Needed: the upper left side member of an end frame, under the deck of a pallet vehicle. 200 a year, used indoors.

Positions are from the vehicle's centre on the floor, y along and z up.
- Two posts, 25 × 50 mm, end at z 187. They cover y 185 to 235 and 492 to 542, at x -425 to -400.
- Each post has two M6 threads in its top, at y 197.5 and 222.5, and at 504.5 and 529.5. Their screws go in from above before the deck is fitted.
- The deck's frame lies at z 247. It bears down over y 185 to 210 and 500 to 550, with up to 5.6 kN at one place.
- A cross tube meets the inner face at y 185 to 210.
- At the outer corner, y 550, a tube of the same width turns inward by 70°. Through it the vehicle's nose hangs on this rail with 2.8 kN, acting at y 635.

The posts and the deck leave 60 mm of height, and the posts are 25 mm wide, so a 60 × 25 mm tube fills the space. It is sawn from S235 with a 2.5 mm wall and mitred at 35°, half the corner's turn.

The deck's 5.6 kN comes down over a post, through two side walls. At y 185 to 210 it bears on only 25 mm of their length: 5,600 / (2 × 2.5 × 25) = 45 MPa. The hanging nose is worse. At the last post screw it bends the rail with 2.8 kN × 105 mm = 295 N m, about 80 MPa after the holes are taken off, a third of the yield stress.

Clamping the whole tube would squash it. Each post screw therefore bears on the bottom wall only, through a 6.6 mm hole, and drops in with its key through a 13 mm hole in the top wall. The rail also has two 8 mm holes, one in each side face.

The part in CadQuery (millimetres):

```python
"""Upper left rail.

x runs along the rail from the vehicle's y 185, y outward from the vehicle's x -412.5, and z up from the vehicle's z 217.
"""

import math
import cadquery as cq


def tan(degrees):
    return math.tan(math.radians(degrees))


CLEAR = {3: 3.4, 4: 4.5, 5: 5.5, 6: 6.6, 8: 9, 10: 11, 12: 13.5}
LEAD_IN = 0.5
TUBE, RAIL_H, UPPER_H, TUBE_WALL, TUBE_R = 25, 50, 60, 2.5, 4
SWEEP = 20  # of the noses and of the deck's corners
CORNER_MITRE = (90 - SWEEP) / 2
FRAME_X, FRAME_Y, NOSE_X = 425, 647.5, 157.5  # half width, half length, half of the nose flat
FRAME_Z1 = 247
CENTRE_Y = 185  # where the end modules meet the centre section
CORNER_Y = FRAME_Y - (FRAME_X - NOSE_X) * tan(SWEEP)
RING_CORNER_Y = CORNER_Y - TUBE / 2 * tan(CORNER_MITRE)
UPPER_Z = FRAME_Z1 - UPPER_H / 2
POST_Y = (CENTRE_Y + RAIL_H / 2, 517)
POST_CORES = [y + s * TUBE / 2 for y in POST_Y for s in (-1, 1)]
ACCESS_D = 13
RING_HOLE_D = 8
RING_HOLE_Z = 200
RING_HOLE_Y = 478
SIDE_RAIL_L = RING_CORNER_Y - CENTRE_Y


def bar(w, h, r):
    """A rounded bar along x, longer than the rail."""
    return cq.Workplane("YZ").rect(w, h).extrude(SIDE_RAIL_L + TUBE).edges("|X").fillet(r)


# A steel tube along x from 0 to its length, mitred at the far end
mitre = TUBE * tan(CORNER_MITRE)
plan = (
    cq.Workplane("XY")
    .polyline([(0, -TUBE), (SIDE_RAIL_L - mitre, -TUBE), (SIDE_RAIL_L + mitre, TUBE), (0, TUBE)])
    .close()
    .extrude(UPPER_H, both=True)
)
rail = (
    bar(TUBE, UPPER_H, TUBE_R)
    .cut(bar(TUBE - 2 * TUBE_WALL, UPPER_H - 2 * TUBE_WALL, TUBE_R - TUBE_WALL))
    .intersect(plan)
)

# Holes of the upper ring, one in each side face
rail = (
    rail.copyWorkplane(cq.Workplane("XZ", origin=(0, TUBE / 2, 0)))
    .center(POST_Y[0] - CENTRE_Y, 0)
    .circle(RING_HOLE_D / 2)
    .cutBlind(TUBE_WALL + 1)
)
rail = (
    rail.copyWorkplane(cq.Workplane("XZ", origin=(0, -TUBE / 2, 0)))
    .center(RING_HOLE_Y - CENTRE_Y, RING_HOLE_Z - UPPER_Z)
    .circle(RING_HOLE_D / 2)
    .cutBlind(-(TUBE_WALL + 1))
)

# Screw holes in the wall on the posts' side, and key holes opposite
post_points = [(y - CENTRE_Y, 0) for y in POST_CORES]
rail = (
    rail.copyWorkplane(cq.Workplane("XY", origin=(0, 0, -UPPER_H / 2)))
    .pushPoints(post_points)
    .circle(CLEAR[6] / 2)
    .cutBlind(TUBE_WALL + 1)
)
rail = (
    rail.copyWorkplane(cq.Workplane("XY", origin=(0, 0, UPPER_H / 2)))
    .pushPoints(post_points)
    .cskHole(ACCESS_D, ACCESS_D + 2 * LEAD_IN, 90, depth=TUBE_WALL + 1)
)

result = rail
```
